The left drive wheel of a robot vacuum hangs on a swinging gearbox, and this part closes the gearbox on the wheel's side. Positions are from the swing axis, depths outward from the inside of the motor wall.

The case ends at depth 17. Its outline is a taut belt round radius 16 at the swing axis and 19.2 at the wheel axle, 53.8 mm behind, with a 1.6 mm wall. A lug at the upper rear ends the travel on the chassis. Screw bosses lie 12 mm ahead, and 73.8 mm behind and 12.3 mm up; they take 2.6 x 8 mm tapping screws, with heads 4.9 mm wide and 2.16 mm high.

Carry these: two gear pins, 2 mm, 15 and 33 mm behind, ending at depths 16.5 and 18.5, with gears up to 10.2 and 16.2; a 4 x 7 x 4 mm bush on the axle, from 21 to 25; and a 3 x 10 mm pivot pin from 18.2. The bay wall is at 24 by the pivot. The wheel's rim runs from 23, its nave from 25.3. The bush sees 14.5 N. Grease inside, dust outside; 60,000 a year.

Everything here is about holding four axes parallel, so the cover is one ABS moulding: a 2.5 mm plate with all its seats formed in the same tool.

Its outline follows the case, lug included, so both halves share the blow at the end of travel. A low rib, 0.9 mm high, fits inside the case wall with 0.15 mm of play and locates the cover before the screws go in.

The inner bosses stop 0.2 mm short of the gears and hold their pins. Outside, an 11 mm boss takes the bush in a 6.95 mm seat with a tapered lead-in. The pivot pin sits 5.35 mm deep in a 2.95 mm hole, in a boss that ends 0.45 mm off the bay wall.

The rear screw lies under the turning rim. Its head, 2.16 mm high, is sunk by 0.8 mm and ends at depth 20.9, which leaves 2.1 mm. The plate under it is still 1.7 mm thick.

The part in CadQuery (millimetres):

```python
"""Left wheel cover, about the swing axis: x forward, y down, z outward from the inside of the motor wall.

It is the mirror image of the right cover, which is drawn with y up.
"""

import math
import cadquery as cq

WALL = 2.5
DRAFT = 1
CLEAR = 2.9
POST = 6
STAGES = [(0.5, 12, 48), (0.6, 12, 48), (0.8, 12, 40)]  # module, pinion, wheel: 53.3 to 1
SPANS = [m * (a + b) / 2 for m, a, b in STAGES]
BOX_DEPTH, BOX_WALL = 17, 1.6
LEVELS = (0.7, 5.7, 10.7)  # of the three wheels over the motor's wall
GEAR_LENGTHS = (9.5, 10.5, 5)
ARM = sum(SPANS)
CASE_X = 85
WHEEL_PINS = [(-SPANS[0], 0), (-SPANS[0] - SPANS[1], 0)]
CASE_R = 19.2
CASE_NOSE_R = 16
CASE_SCREWS = [(12, 0), (-ARM - 20, 12.3)]
ARM_BAY = (81, 109, -42, 61)
COVER_SINK = 0.8  # of the rear screw's head, over which the wheel's rim runs


def discs(d, points, z0, z1):
    return cq.Workplane("XY", origin=(0, 0, z0)).pushPoints(points).circle(d / 2).extrude(z1 - z0)


def drafted(d, point, z0, z1, draft=DRAFT):
    """A round solid that has the diameter d at z0 and narrows toward z1."""
    height = abs(z1 - z0)
    end_r = d / 2 - height * math.tan(math.radians(draft))
    cone = cq.Solid.makeCone(d / 2, end_r, height, cq.Vector(*point, z0), cq.Vector(0, 0, math.copysign(1, z1 - z0)))
    return cq.Workplane(obj=cone)


def case_outline(z, grow=0):
    """The taut outline round the case's nose and its rear end."""
    nose, rear = CASE_NOSE_R + grow, CASE_R + grow
    c = (CASE_R - CASE_NOSE_R) / ARM
    s = math.sqrt(1 - c**2)
    return (
        cq.Workplane("XY", origin=(0, 0, z))
        .moveTo(nose * c, -nose * s)
        .threePointArc((nose, 0), (nose * c, nose * s))
        .lineTo(-ARM + rear * c, rear * s)
        .threePointArc((-ARM - rear, 0), (-ARM + rear * c, -rear * s))
        .close()
    )


def stop_lug(z0, z1):
    (xa, ya), (xb, yb) = CASE_SCREWS[1], (-ARM - 14, 8.5)
    length = math.hypot(xb - xa, yb - ya)
    angle = math.degrees(math.atan2(yb - ya, xb - xa))
    return (
        cq.Workplane("XY", origin=(0, 0, z0))
        .center((xa + xb) / 2, (ya + yb) / 2)
        .slot2D(length + 5.6, 5.6, angle)
        .extrude(z1 - z0)
    )


def make_right_wheel_cover():
    face, pivot_end = BOX_DEPTH + WALL, ARM_BAY[1] - CASE_X - 0.45
    cover = case_outline(BOX_DEPTH).extrude(WALL).union(stop_lug(BOX_DEPTH, face))

    spigot = (
        case_outline(BOX_DEPTH - 0.9, -BOX_WALL - 0.15).extrude(0.9)
        .cut(case_outline(BOX_DEPTH - 0.9, -BOX_WALL - 1.35).extrude(0.9))
        .cut(discs(POST + 1, CASE_SCREWS[:1], BOX_DEPTH - 0.9, BOX_DEPTH))
    )
    cover = cover.union(spigot)

    # The seats of the two gear pins
    for stage, pin in enumerate(WHEEL_PINS):
        end = LEVELS[stage] + GEAR_LENGTHS[stage] + 0.2
        cover = cover.union(drafted(5, pin, BOX_DEPTH + 0.5, end))
        cover = cover.cut(discs(2.02, [pin], end, 16.65 + 2 * stage))

    cover = cover.cut(discs(CLEAR, CASE_SCREWS, BOX_DEPTH, face))
    cover = cover.cut(discs(POST, CASE_SCREWS[1:], face - COVER_SINK, face))

    # A press seat: 2.8 straight above its floor, and a tapered lead-in
    axle = (-ARM, 0)
    mouth, floor = BOX_DEPTH + 8, BOX_DEPTH + 4
    grip = floor + 2.8
    cover = (
        cover.union(drafted(11, axle, face, mouth))
        .cut(discs(6.95, [axle], floor, grip))
        .cut(drafted(6.95, axle, grip, mouth, -5))
        .cut(drafted(4.8, axle, floor, BOX_DEPTH))
    )

    return (
        cover.union(drafted(7.5, (0, 0), face, pivot_end))
        .cut(discs(2.95, [(0, 0)], BOX_DEPTH + 1.2, pivot_end))
    )


result = make_right_wheel_cover().mirror("XZ")
```
